A sliding rod sets the bell of a metronome. It has to click into five positions and stay there, and this spring does that.

- Rod: 4 mm in diameter, horizontal, with five V grooves 2.5 mm apart. Their flanks rise at 35 degrees, and they meet in sharp crests, 0.875 mm above the bottoms.
- Mounting: the outer face of an upright steel cheek that the rod passes through. Two 2.1 mm holes lie 7 mm below the rod's axis, 2.2 mm to each side of it.
- The active groove is 12.3 mm out from that face, and the spring works on the rod's underside.
- Between cheek and groove, the spring must not rub on the rod.
- The pull to change position should be 2 to 10 N, greased or dry.
- It must never rest between positions.
- 50,000 a year.

The spring is an angle of hard stainless strip, 0.2 mm thick. Its foot is riveted to the cheek, and its arm runs under the rod to the groove, about 0.6 mm clear of it. A progressive die cuts it, coins the edge of its nose round and bends it.

The nose is the strip's end, turned up at 45 degrees into the groove. Its edge, rounded to 0.1 mm radius, touches both flanks. On a crest, friction could hold a rounder nose, as worked out below. The rod, coming through the cheek, presses this slope down by itself; an end turned straight up would have to be held down until the rod is over it.

The strip is 10.4 mm wide, for force without much stress. The root is bent less than it sits, so that the nose presses up, by my estimate with 2 N in a groove and, 0.85 mm lower, 3.2 N on a crest. There the arm sees 3.2 × 12.2 / (10.4 × 0.2²/6) = 560 MPa, which hard strip bears for good.

The flanks turn 3.2 N into a pull of 3.2 × tan 41° = 2.8 N when greased. With the rod's own friction I expect about 3.5 N, and 8 N dry; both are to be tested.

A nose bent to 1.4 mm outside radius could rest between positions. Greased, with 6° of friction at the nose and 0.7 N in the rod, a crest stays put wherever the round nose slopes less than 6° + atan(0.7 / 3.2) = 18°. That is up to 1.4 × sin 18° = 0.4 mm to each side. The 0.1 mm edge leaves 0.1 × sin 18° = 0.03 mm, where a hand letting go of the knob can hardly leave it. Crests worn round by the edge would widen that, so their wear is to be tested too.

I also ask for the grooves and the rod's bearings to be greased at assembly. The flanks then push the rod home with at least 2 × tan 29° = 1.1 N, against its 0.7 N of friction. Dry, at some 24° of friction, the flanks push the rod home with only 3.2 × tan 11° = 0.6 N, and its own friction is over 2 N, so it can stop on a flank if the grease is ever lost, and the spring then misses the need never to rest between positions.

The model, in OpenSCAD:

```openscad
/*
Detent spring, drawn as it sits in a groove.

The coordinates are the metronome's, with Z up: the rod's axis runs along X at
Y 14.5, Z 66, and the cheek's outer face is at X -8.7, facing -X.
*/

$fn = 96;

Y_KNOB = 14.5;
Z_KNOB = 66;
SHEET = 1.2;
X_LEFT = -7.5;
ARBOR_D = 4;
RIVET_HOLE = 2.1;
STEP = 2.5;
X_DETENT = -21;
DETENT_W = 10.4;
DETENT_T = 0.2;
DETENT_R = 1.2;
DETENT_NOSE = 1.5;
FLANK = 35;
GROOVE_R = ARBOR_D / 2 - STEP / 2 * tan(FLANK);
Z_DETENT_FOOT = 55.5;
// centre of the nose's rounded edge, which touches both flanks
Z_DETENT_NOSE = Z_KNOB - GROOVE_R - DETENT_T / 2 / cos(FLANK);
DETENT_RIVETS = [for (y = [-2.2, 2.2]) [Y_KNOB + y, 59]];

function direction(angle) = [cos(angle), sin(angle)];

// angle of the segment that leaves point i
function heading(points, i) =
    let (v = points[i + 1] - points[i]) atan2(v.y, v.x);

// The line at a distance to the left of the middle line, up to the last segment.
// The radius is that of the middle line's bends.
function bent_side(points, radius, distance) = [
    points[0] + distance * direction(heading(points, 0) + 90),
    for (i = [1 : len(points) - 2])
        let (
            start = heading(points, i - 1),
            turn = heading(points, i) - start,
            setback = radius * tan(abs(turn) / 2),
            r = sign(turn) * radius,
            centre = points[i] - setback * direction(start) + r * direction(start + 90),
            steps = ceil(abs(turn) * $fn / 360)
        )
        for (k = [0 : steps])
            centre + (distance - r) * direction(start + turn * k / steps + 90)
];

// The section of bent sheet along its middle line, with its far end rounded.
module bent_section(points, thickness, radius) {
    last = len(points) - 1;
    end_heading = heading(points, last - 1);
    left = bent_side(points, radius + thickness / 2, thickness / 2);
    right = bent_side(points, radius + thickness / 2, -thickness / 2);
    half_turn = $fn / 2;

    // up the left side of the middle line, round the end, then back down the other
    polygon(concat(
        left,
        [for (k = [0 : half_turn])
            points[last] + thickness / 2 * direction(end_heading + 90 - 180 * k / half_turn)],
        [for (i = [len(right) - 1 : -1 : 0]) right[i]]
    ));
}

X_LEAF = X_LEFT - SHEET - DETENT_T / 2;
Z_LEAF = Z_DETENT_NOSE - DETENT_NOSE;
DETENT = [
    [X_LEAF, Z_DETENT_FOOT],
    [X_LEAF, Z_LEAF],
    [X_DETENT + DETENT_NOSE, Z_LEAF],
    [X_DETENT, Z_DETENT_NOSE]
];

module spring() {
    translate([0, Y_KNOB, 0])
        rotate([90, 0, 0])
            linear_extrude(height = DETENT_W, center = true)
                bent_section(DETENT, DETENT_T, DETENT_R);
}

module rivet_holes() {
    for (p = DETENT_RIVETS)
        translate([X_LEAF, p[0], p[1]])
            rotate([0, 90, 0])
                cylinder(d = RIVET_HOLE, h = 1, center = true);
}

difference() {
    spring();
    rivet_holes();
}
```
